This is the open shell of a robot's head, which turns 90 degrees each way on a servo. The datum is the neck axis in the shell's underside, with y back and z up. The servo's two-armed horn lies along x with its top face at z 4.4, a 7 mm hub, and holes for 1.7 mm screws at x ±8.5; an M2.5 screw comes from above. An ultrasonic board, 45 x 20 x 1.6 mm, stands with its front face at y -19.5 and its centre at z 19. Its two 16 mm cans at x ±13 look out through a separate face plate, 49 mm wide with a 1 mm flange. The lead's plug, 12.3 x 5.7 mm, must pass the floor at y -12.5. A lid closes the shell at z 30, and a headband rests at z 27. Raised arms leave a radius of 41 mm. The servo stalls at 0.18 N m. 150 a year.

The face, sensor and lid should drop in from above, so the shell is a faceted tub with 1.8 mm walls, and its face window is open at the top. It prints upright in PLA without support. At 59 x 55 mm its corners turn inside the 41 mm radius.

A beam 10.6 mm wide crosses the floor over the horn. The horn's recess takes the torque, and two bosses at x ±8.5 take the small screws. There is 1.4 mm of plastic between the horn and the shaft screw's head. The holes in the recess's roof begin as steps that print as bridges.

Rails on both sides form two slots: one for the face plate's flange, one for the sensor board. A 13.5 x 6.9 mm opening in the floor passes the plug.

Shallow grooves inside the rim take the lid's snap beads, and a notch at the back lets it be prised off. A 1.2 mm ledge behind carries the headband.

CAD program (build123d, mm):

```python
"""Head."""

from itertools import product as combinations
from math import sqrt
from build123d import *

WALL = 1.8
SLIP = 0.2
RUN = 0.3
BOSS_D = 5.4
LEAD_IN = 0.4
LIP = 1.2
LAYER = 0.2
HORN_D = 7
HORN_REACH, HORN_TIP_D, HORN_HOLES = 11.5, 4, (6, 8.5, 11)
HORN_PLAY, HORN_SKIN = 0.1, 1.4  # round a horn, and between it and its screw's head
HORN_CLEAR_D = 2.9
TORSO_D = 55
INSIDE_Y = TORSO_D / 2 - WALL
NECK_PLUG_Y = -12.5
HEAD_W, HEAD_H, HEAD_EDGE, HEAD_CORNER = 59, 35, 2.8, 8.4
HEAD = (HEAD_W, TORSO_D, HEAD_H, HEAD_EDGE, HEAD_CORNER)
LID_Z, LID_LIP_H, BEAD, BEAD_L = 30, 4, 0.4, 12
FACE_W = 49
FACE_Z = 5.2
FACE_CORNER = 2.5
FACE_FLANGE_T = 1
EYE_Z = 19
EYE_PROUD = 4
BAND_Z = 27
LID_BEAD_Z, PRY_W, PRY_H = LID_Z - LID_LIP_H + 1.4, 8, 1
BAND_REST_L = 30
NECK_RECESS, NECK_BOSS_H, NECK_PILOT_D = 4.4, 9.4, 1.4
SENSOR_W, SENSOR_H, PCB_T = 45, 20, 1.6
CAN_L = 12
SENSOR_Y = -TORSO_D / 2 - EYE_PROUD + CAN_L
XH_PITCH = 2.5
XH_FLANGE_END = 2.4
XH_FLANGE_W = 5.7
NECK_PLUG = (3 * XH_PITCH + 2 * XH_FLANGE_END + 4 * RUN, XH_FLANGE_W + 4 * RUN)  # passes the sensor's JST XHP-4 plug
UP = (Align.CENTER, Align.CENTER, Align.MIN)
CUT = Mode.SUBTRACT
SIDES = (1, -1)


def block(x, y, z, mode=Mode.ADD):
    """A box between two limits on each axis."""
    with Locations((min(x), min(y), min(z))):
        Box(abs(x[1] - x[0]), abs(y[1] - y[0]), abs(z[1] - z[0]), align=Align.MIN, mode=mode)


def about(width, middle=0):
    return middle - width / 2, middle + width / 2


def bore(d, start, way, depth):
    with Locations(Plane(start, z_dir=way)):
        Cylinder(d / 2, depth, align=UP, mode=CUT)


def mouth(d, start, way):
    """The lead-in chamfer of a bore."""
    with Locations(Plane(start, z_dir=way)):
        Cone(d / 2 + LEAD_IN, d / 2, LEAD_IN, align=UP, mode=CUT)


def roof_steps(d, roof, span):
    """Where a hole opens in a printed roof: a slot from wall to wall, then a square, so that every bead is a bridge."""
    with Locations(roof):
        Box(d, span, LAYER, align=UP, mode=CUT)
        Box(d, d, 2 * LAYER, align=UP, mode=CUT)


def front_plane(y):
    """x and z as in the piece; it faces forward."""
    return Plane.XZ.offset(-y)


def octagon(width, height, corner):
    with BuildSketch() as outline:
        Rectangle(width, height)
        chamfer(outline.vertices(), corner)
    return outline.sketch


def faceted(width, depth, height, edge, corner, inset=0):
    """The shells' shape: a box with chamfered edges and a facet on each corner, less a wall of inset."""
    with BuildPart() as body:
        with Locations((0, 0, height / 2)):
            Box(width - 2 * inset, depth - 2 * inset, height - 2 * inset)
        chamfer(body.edges(), edge - inset * (2 - sqrt(2)))
        for i, j, k in combinations(SIDES, repeat=3):
            on_facet = (i * (width / 2 - corner - inset * sqrt(3)), j * depth / 2, (1 + k) * height / 2)
            split(bisect_by=Plane(on_facet, z_dir=(i, j, k)), keep=Keep.BOTTOM)
    return body.part


def waist(shell, inset):
    """A shell's plan, less inset all round."""
    width, depth, _, edge, _ = shell
    return octagon(width - 2 * inset, depth - 2 * inset, edge - inset * (2 - sqrt(2)))


def horn_outline(arms, play=0):
    with BuildSketch() as outline:
        Circle(HORN_D / 2 + play)
        root, tip = HORN_D / 2 - 0.5 + play, HORN_TIP_D / 2 + play
        with PolarLocations(0, arms):
            Polygon((0, -root), (HORN_REACH, -tip), (HORN_REACH, tip), (0, root), align=None)
        with PolarLocations(HORN_REACH, arms):
            Circle(tip)
    return outline.sketch


def face_outline(grow):
    """The face's window, grown at its sides and chin; it is open toward the lid."""
    with BuildSketch() as outline:
        with Locations((0, FACE_Z - grow)):
            Rectangle(FACE_W + 2 * grow, LID_Z - FACE_Z + grow, align=(Align.CENTER, Align.MIN))
        chamfer(outline.vertices().group_by(Axis.Y)[0], FACE_CORNER + grow * (2 - sqrt(2)))
    return outline.sketch


def bead(x, z, way, proud):
    """Section of a snap bead that reaches along way through the mating face at x; its long ramp leads."""
    with BuildSketch(Plane.XZ) as outline:
        Polygon((x - way * SLIP, z - proud - SLIP - LEAD_IN), (x + way * proud, z), (x - way * SLIP, z + proud + SLIP), align=None)
    return outline.sketch


face_back = -INSIDE_Y + FACE_FLANGE_T + SLIP
with BuildPart() as head:
    add(faceted(*HEAD))
    add(faceted(*HEAD, WALL), mode=CUT)
    split(bisect_by=Plane.XY.offset(LID_Z), keep=Keep.BOTTOM)
    extrude(Plane.XY.offset(EYE_Z) * waist(HEAD, WALL), HEAD_H, mode=CUT)
    extrude(front_plane(-INSIDE_Y) * face_outline(0), WALL, mode=CUT)
    with BuildPart() as fittings:
        # Rails that back the face and take the sensor's board
        for side in SIDES:
            block((side * (SENSOR_W / 2 - 1), side * HEAD_W / 2), (face_back, SENSOR_Y + 2 * PCB_T), (0, LID_Z - LID_LIP_H - 1))
        block(about(SENSOR_W + 2 * SLIP), (SENSOR_Y - SLIP, SENSOR_Y + PCB_T + SLIP), (EYE_Z - SENSOR_H / 2, LID_Z), CUT)
        # Beam over the neck horn
        block(about(HEAD_W), about(HORN_D + 2 * WALL), (0, NECK_RECESS + HORN_SKIN))
        with PolarLocations(HORN_HOLES[1], 2):
            Cylinder(BOSS_D / 2, NECK_BOSS_H, align=UP)
        add(faceted(*HEAD, WALL / 2), mode=Mode.INTERSECT)
    extrude(horn_outline(2, HORN_PLAY), NECK_RECESS, mode=CUT)
    mouth(HORN_D + 2 * HORN_PLAY, (0, 0, 0), (0, 0, 1))
    bore(HORN_CLEAR_D, (0, 0, 0), (0, 0, 1), NECK_RECESS + HORN_SKIN)
    roof_steps(HORN_CLEAR_D, (0, 0, NECK_RECESS), HORN_D)
    for side in SIDES:
        bore(NECK_PILOT_D, (side * HORN_HOLES[1], 0, 0), (0, 0, 1), NECK_BOSS_H)
        roof_steps(NECK_PILOT_D, (side * HORN_HOLES[1], 0, NECK_RECESS), HORN_TIP_D + 1)
        extrude(bead(side * (HEAD_W / 2 - WALL), LID_BEAD_Z, side, BEAD + 0.1), BEAD_L / 2 + RUN, both=True, mode=CUT)
    block(about(PRY_W), (INSIDE_Y, TORSO_D / 2), (LID_Z - PRY_H, LID_Z), CUT)  # notch to prise the lid off
    # A ledge at the back, on which the band rests as it does on the eyes in front
    with BuildSketch(Plane.YZ):
        with Locations((TORSO_D / 2, BAND_Z)):
            Polygon((0, 0), (0, -LIP - LEAD_IN), (LIP, -LEAD_IN), (LIP, 0), align=None)
    extrude(amount=BAND_REST_L / 2, both=True)
    # Way for the sensor's lead and its plug
    with BuildSketch():
        with Locations((0, NECK_PLUG_Y)):
            RectangleRounded(*NECK_PLUG, 1)
    extrude(amount=WALL, mode=CUT)

result = head.part
```
